- Purpose: ends a telescoping server rail at the rear rack post and passes its load, at most about 19 N, to a peg block.
- Measure from the rear post's outer face, the chassis side and the unit's centre line.
- Peg block: 1.8 mm thick on the post; two studs of 8.5 x 5.5 mm, 31.75 mm apart and 14.05 mm from the chassis, with an 8.6 mm round seat midway.
- Latch leaf: 17 mm wide, inside the bracket; its nose must rise outwards 4 to 14 mm from the face. Rivets of 3 mm at 42 mm, 4 mm each side of centre.
- Extension: channel 37.2 mm wide inside, starting at 29.5 mm; two feet 6.3 mm from the chassis, with 3 mm rivets at 38 mm, 11.8 mm each side.
- Room: 6.5 mm from the chassis at the post, one rack unit in height. The front rail comes as near as 48 mm.
- 120,000 a year, for indoor racks.

The front rail can come within 48 mm of the post, so the bracket stops at 47 mm. It is a short C-channel, 37 mm high, and 17.5 mm of it lies inside the extension. There the extension's walls steady it with 0.1 mm a side, and two rivets through the feet hold it.

The web's outer face is 6.3 mm from the chassis, which passes the post with 0.2 mm to spare. A flange, 42.5 mm wide, is bent up from the web in front of the peg block and pierced for its studs and seat. Behind the flange, an 18 mm wide window from 3.2 to 14 mm lets the latch nose out. A lanced bridge stands 2 mm above the web behind the window.

The load is small, so 1.2 mm DC01 is ample. A progressive die forms the whole piece; it is then tumbled and nickel plated.

The part in OpenSCAD (millimetres):

```openscad
/*
Rear bracket.

x runs across from the unit's centre line, y from the post's outer face into the rack,
and z outward from the web's inner face, which is 5.1 mm from the chassis.
*/

$fn = 96;
eps = 0.01;

HOLE_COLUMNS = 465.1;
CHASSIS_W = 437;
PEG_PITCH = 31.75;
PEG_Z = (HOLE_COLUMNS - CHASSIS_W) / 2;
T = 1.2;  // sheet of this part
INNER_T = 1.5;  // sheet of the inner rail that runs in the front rail, whose section this part shares
BEND_R = 1.2;
TIGHT_R = 0.8;
PLAY = 0.2;
SLIDE_T = 6.3;  // passes between the chassis and the 450 opening
WEB_Z = SLIDE_T - T;
OUTER_W = 37;
LIP = 2;
TRACK_R = T / 2;
TRACK_START = 1;
// with the pegs' float they take up the 1.6 by which the hole columns may stray
WEB_PLAY = 0.4;
LIP_PLAY = 0.6;
TRACK = WEB_PLAY + INNER_T + LIP_PLAY;
TRACK_X = OUTER_W / 2 - T - TRACK_R;
// within 1U
FLANGE_W = 42.5;
FLANGE_H = 15.5;
FLANGE_R = 2.5;
NECK_W = 31;
WINDOW_W = 18;
WINDOW_FROM = 3.2;
WINDOW_TO = 14;
BEAD_H = 2;
BLOCK_T = 1.8;
SEAT_D = 8.6;  // the peg block's round seat, which comes through the flange
STUD_W = 5.5;
STUD_L = 8.5;
FIT = 0.2;
REAR_RIVETS = [[-4, 42], [4, 42]];
RIVET_HOLE = 3.1;
BRACKET_L = 47;  // from the post's outer face to the bracket's end
BRACKET_OUT = 29.5;  // from the post's outer face to the start of the extension
BRIDGE_Y = 22;
BRIDGE_L = 18;
BRIDGE_W = 12;
FOOT_X = 11.8;
FOOT_RIVET_Y = 8.5;
FOOT_RIVETS = [for (x = [-FOOT_X, FOOT_X]) [x, BRACKET_OUT + FOOT_RIVET_Y]];

// Extrudes an x-z profile from y = start to y = end.
module along_y(start, end) {
    translate([0, end, 0])
        rotate([90, 0, 0])
            linear_extrude(end - start)
                children();
}

// Rectangle with rounded corners, centred on the origin.
module rounded_rect(size, r) {
    offset(r = r)
        offset(delta = -r)
            square(size, center = true);
}

// A length of a symmetric section.
module channel(start, end) {
    along_y(start, end)
        difference() {
            translate([0, -TRACK / 2])
                rounded_rect([OUTER_W, TRACK + 2 * T], TRACK_R + T);
            translate([0, -TRACK / 2])
                rounded_rect([OUTER_W - 2 * T, TRACK], TRACK_R);
            // mouth
            translate([-(TRACK_X - LIP), -TRACK - T - eps])
                square([2 * (TRACK_X - LIP), T + TRACK / 2 + eps]);
        }
}

// From the walls to the flange's full width.
module neck() {
    bend_y = BEND_R - BLOCK_T;
    bend_z = T + BEND_R;
    rotate([90, 0, 90])
        linear_extrude(NECK_W, center = true)
            polygon(concat(
                [[TRACK_START + eps, 0]],
                [for (a = [270:-3.75:180])
                    [bend_y, bend_z] + (BEND_R + T) * [cos(a), sin(a)]],
                [
                    [-BLOCK_T - T, bend_z + PLAY + eps],
                    [-BLOCK_T, bend_z + PLAY + eps]
                ],
                [for (a = [180:3.75:270])
                    [bend_y, bend_z] + BEND_R * [cos(a), sin(a)]],
                [[TRACK_START + eps, T]]
            ));
}

module openings() {
    translate([0, PEG_Z - WEB_Z]) {
        circle(r = SEAT_D / 2 + FIT);
        for (x = [-PEG_PITCH / 2, PEG_PITCH / 2])
            hull()
                for (z = [-1, 1] * (STUD_L - STUD_W) / 2)
                    translate([x, z])
                        circle(d = STUD_W + FIT);
    }
}

module flange() {
    height = FLANGE_H - BEND_R - PLAY;
    along_y(-BLOCK_T - T, -BLOCK_T)
        difference() {
            translate([0, T + FLANGE_H - height / 2])
                rounded_rect([FLANGE_W, height], FLANGE_R);
            openings();
        }
}

// C-channel with the rack flange, the latch window and the rivet holes.
module rack_end(length, rivets) {
    difference() {
        union() {
            channel(TRACK_START, length);
            neck();
            flange();
        }
        translate([0, 0, -eps])
            linear_extrude(T + 2 * eps) {
                // window
                translate([0, (WINDOW_FROM + WINDOW_TO) / 2])
                    rounded_rect([WINDOW_W, WINDOW_TO - WINDOW_FROM], TIGHT_R);
                // rivet holes
                for (p = rivets)
                    translate(p)
                        circle(d = RIVET_HOLE);
            }
    }
}

// Trapezoidal bead across the web, with its feet in the web.
module bridge() {
    along_y(BRIDGE_Y - BRIDGE_W / 2, BRIDGE_Y + BRIDGE_W / 2)
        polygon([
            [-BRIDGE_L / 2, 0],
            [-BRIDGE_L / 2 + BEAD_H, BEAD_H],
            [BRIDGE_L / 2 - BEAD_H, BEAD_H],
            [BRIDGE_L / 2, 0],
            [BRIDGE_L / 2, T],
            [BRIDGE_L / 2 - BEAD_H, T + BEAD_H],
            [-BRIDGE_L / 2 + BEAD_H, T + BEAD_H],
            [-BRIDGE_L / 2, T]
        ]);
}

// The opening that the bridge leaves in the web.
module bridge_opening() {
    along_y(BRIDGE_Y - BRIDGE_W / 2, BRIDGE_Y + BRIDGE_W / 2)
        polygon([
            [-BRIDGE_L / 2, -eps],
            [BRIDGE_L / 2, -eps],
            [BRIDGE_L / 2, 0],
            [BRIDGE_L / 2 - BEAD_H, BEAD_H],
            [-BRIDGE_L / 2 + BEAD_H, BEAD_H],
            [-BRIDGE_L / 2, 0]
        ]);
}

module bracket() {
    difference() {
        rack_end(BRACKET_L, concat(REAR_RIVETS, FOOT_RIVETS));
        bridge_opening();
    }
    bridge();  // a lanced bridge behind the window
}

bracket();
```
